- One of three equal levers that close round a small cabbage. It touches food, is rinsed daily and must not bruise.
- Datum: the hand's axis, and the plane of the three pivots.
- Pivot: a fixed pin Ø4, 24 mm off the axis, across a slot 5.1 mm wide whose floor lies 7 mm behind the plane.
- Drive: a spool on the axis with a groove 6 mm wide, core Ø9, rim Ø22, centred on the plane when gripping. It pulls 115 N per lever, and moves 4 mm toward the crop to release.
- Crop: a head of 64 mm, its middle 159 mm beyond the plane. At most 15 N at the contact, and the open lever must clear the head.
- 1,200 a year.

A flat bell crank does the whole job, so I cut it by laser from 4.76 mm stainless 304. It has 0.34 mm of play in the slot. Tumbling breaks the edges that meet the leaves.

The short arm ends in a round knob, Ø5.7, that runs in the spool's groove 15.5 mm from the pivot. The force at the head's middle is then 115 × 15.5 / 159 = 11 N. The 4 mm release stroke turns the finger by 15° and moves it out by about 41 mm at the head's middle, well clear of the head.

The neck behind the knob is only 4 mm high, so that it can tilt by those 15° inside the groove. It is the weakest place: 115 × 4.5 mm over a 4.76 × 4 section gives 41 MPa.

The tip is hollowed to a 32 mm radius. It reaches 42° past the head's middle, so the head rests in three cups.

CAD program (build123d, mm):

```python
"""Finger."""

from collections import namedtuple
from build123d import *

LEAD_IN = 0.5
PITCH = {2: 0.4, 2.5: 0.45, 3: 0.5, 4: 0.7, 5: 0.8, 6: 1, 8: 1.25, 10: 1.5}
THICK_PLATE = 4.76
FINGER_PIVOT_R = 24
FINGER_PIVOT_Z = 169
KNOB_R = 8.5
KNOB_D = 5.7
PIN_D = 4
KNOB_NECK = 2  # half its width
CABBAGE_D, CABBAGE_Z = 64, 328
FINGER_INSIDE = [(19, 173), (31, 226), (31, 292)]  # radius, z
FINGER_OUTSIDE = [(35, 342), (38.5, 326), (40, 292), (50, 228), (30, 164), (19, 164)]
FINGER_CUP = (14, 42)  # how many degrees it reaches over and under the cabbage's middle


def level(z, way=1, x=0):
    """A level face that looks up (1) or down (-1)."""
    return Plane((x, 0, z), (1, 0, 0), (0, 0, way))


Holes = namedtuple("Holes", "kind face d depth points", defaults=[((0, 0),)])


def polygon(points, plane=Plane.XY):
    return plane * Face(Wire.make_polygon(points))


def sink(table):
    """Cuts a table of holes into the part that is being built."""
    for kind, face, d, depth, points in table:
        r = d / 2
        if kind == "tap":
            core = r - PITCH[d] / 2
            wall = [(r, 0), (r, -depth), (core, -depth), (core, -depth - 2 * PITCH[d])]
        elif kind == "ream":
            wall = [(r, 0), (r, -depth), (r - 0.1, -depth), (r - 0.1, -depth - 1)]
        elif kind == "seat":
            wall = [(r + LEAD_IN, 0), (r, -LEAD_IN), (r, -depth)]
        else:
            wall = [(r, 0), (r, depth if kind in ("spot", "back") else -depth)]
        cutter = Solid.revolve(polygon([(0, 0), *wall, (0, wall[-1][1] - 0.3 * d * (kind == "mark"))], Plane.XZ), 360, Axis.Z)
        add([face.location * Pos(point) * cutter for point in points], mode=Mode.SUBTRACT, clean=False)


def finger_blank():
    """A bell crank: the knob runs in the spool, the hollow at the tip cups the cabbage. Its x is the radius, its y runs down the hand toward the cabbage, and the plane of the pivots lies at y = 169."""
    above, below = FINGER_PIVOT_Z - KNOB_NECK, FINGER_PIVOT_Z + KNOB_NECK
    with BuildPart() as part:
        with BuildSketch():
            with BuildLine():
                cup = CenterArc((0, CABBAGE_Z), CABBAGE_D / 2, -FINGER_CUP[0], sum(FINGER_CUP))
                Polyline((KNOB_R, below), (13, below), *FINGER_INSIDE, cup @ 0)
                tip = RadiusArc(cup @ 1, cup @ 1 + Vector(4.3, 0).rotate(Axis.Z, FINGER_CUP[1]), 2.2)
                Polyline(tip @ 1, *FINGER_OUTSIDE, (13, above), (KNOB_R, above), (KNOB_R, below))
            make_face()
            with Locations((KNOB_R, FINGER_PIVOT_Z)):
                Circle(KNOB_D / 2)
        extrude(amount=THICK_PLATE)
    return part.part


FINGER_HOLES = [Holes("drill", level(THICK_PLATE), PIN_D + 0.1, THICK_PLATE + 0.5, [(FINGER_PIVOT_R, FINGER_PIVOT_Z)])]

with BuildPart() as part:
    add(finger_blank())
    sink(FINGER_HOLES)

result = part.part
```
